- Clear front of the left headlight of a small drone, seen from ahead and from the left.
- Sits in a bore of the nose bezel. Datum: the bore's lower inner corner at the bezel's back face; x outward, z up, depth d forward; mm.
- Bore at d = 0: corners (0, 0), (7.5, 0), (7.7, 5.3), (0, 5.3), with radii 2.8, 0.6, 0.6 and 1.2. It widens forward by 0.7° a side.
- The nose's skin slants across the bore, from about d = 11 at the inner side to 3 at the outer. The lens stays behind it. The bore's side walls end sooner: the inner one at about d = 8, in a scoop, and the outer one at 1.9, in a step.
- A lamp board closes the bore from behind at d = 0, centred at (3.8, 2.65); its LED and resistor stand forward into the bore.
- Outdoor light, knocks from grass and gravel.
- 60,000 a year.

A headlight at the nose takes knocks, so I choose clear polycarbonate rather than a more brittle clear plastic, and mould it. The plain grade yellows and turns brittle in outdoor light, so it must be a UV-stabilised one.

The lens is a plug that follows the bore with 0.1 mm of room. Its top is the exception: it stands 0.5 mm clear, so that the remnant of the gate can stay there and needn't be trimmed flush. The bore widens forward, so the lens goes in from the front, and it is glued there.

The front face is a plane turned by 38°, a little less than the slant of the nose. It lies about 8 mm ahead of the back face at the inner side and 2 mm at the outer, so it stays behind the skin over its whole width.

A solid block would leave no room for the LED and would sink as it cools. I hollow it from behind, with a 1.25 mm front and sides of about 1.15 mm, and the lamp's parts stand in that hollow. It is 5 mm wide and 2.4 mm high, from z = 1.25 to 3.65, and only 1.6 mm deep at its outer side. The sizes of the LED and the resistor aren't given here, so check that both keep within that room before the mould is cut.

The model, in CadQuery:

```python
"""Left lens. A hollow plug in the lamp's bore. Its top stands clear of the bezel, for the gate.

Drawn where it sits in the drone: the brief's datum is at (20.2, -43.2, 34.7), and d runs along -y.
"""

import math
import cadquery as cq

DRAFT = math.tan(math.radians(0.7))
GATE_ROOM = 0.5  # room for the vestige of a gate that lies in a fit
FIT = 0.1  # gap on each side of what lies in a moulded pocket
BEZEL_BACK_Y = -43.2
LAMP = [(20.2, 34.7, 2.8), (27.7, 34.7, 0.6), (27.9, 40, 0.6), (20.2, 40, 1.2)]
LENS_POINT, LENS_TURN, LENS_WALL = (20.2, -51.3), 38, 1.25


def outline(corners, z=0.0, inset=0.0):
    """A closed outline (x, z) at height z along -y through anticlockwise corners (x, y, radius), drawn in by inset."""
    points, ends = [cq.Vector(x, y, 0) for x, y, _ in corners], []
    for k, (_, _, radius) in enumerate(corners):
        before = (points[k] - points[k - 1]).normalized()
        after = (points[(k + 1) % len(points)] - points[k]).normalized()
        turn = math.atan2(before.cross(after).z, before.dot(after))
        inward = cq.Vector(0, 0, 1).cross(before + after).normalized()
        corner = points[k] + inward * (inset / math.cos(turn / 2))
        radius = max(radius - inset, 0.2)
        reach, bulge = radius * math.tan(turn / 2), radius / math.cos(turn / 2) - radius
        arc = (corner - before * reach, corner + inward * bulge, corner + after * reach)
        ends.append([(p.x, p.y) for p in arc])
    start, middle, end = ends[0]
    profile = cq.Workplane("XZ").workplane(offset=z).moveTo(*start).threePointArc(middle, end)
    for start, middle, end in ends[1:]:
        profile = profile.lineTo(*start).threePointArc(middle, end)
    return profile.close().val()


def drafted(corners, z0, z1, inset=0.0, draft=DRAFT):
    """A prism that narrows from z0 toward z1."""
    levels = [outline(corners, z0, inset), outline(corners, z1, inset + abs(z1 - z0) * draft)]
    return cq.Workplane(obj=cq.Solid.makeLoft(levels, True))


def lamp_bore(grow=0.0):
    return drafted(LAMP, -BEZEL_BACK_Y, 60, -grow, -DRAFT)


def before_lens(depth=0.0):
    """All that lies ahead of the left lens's face, or of a plane so much behind it."""
    return (
        cq.Workplane("XY")
        .box(80, 40 + depth, 70, centered=False)
        .translate((-40, -40, 0))
        .rotate((0, 0, 0), (0, 0, 1), LENS_TURN)
        .translate((*LENS_POINT, 0))
    )


hollow = drafted(LAMP, -BEZEL_BACK_Y, 55, LENS_WALL)
hollow = hollow.intersect(hollow.translate((0, 0, FIT - GATE_ROOM))).cut(before_lens(LENS_WALL))

result = (
    lamp_bore(-FIT)
    .intersect(lamp_bore().translate((0, 0, -GATE_ROOM)))
    .cut(before_lens())
    .cut(hollow)
)
```
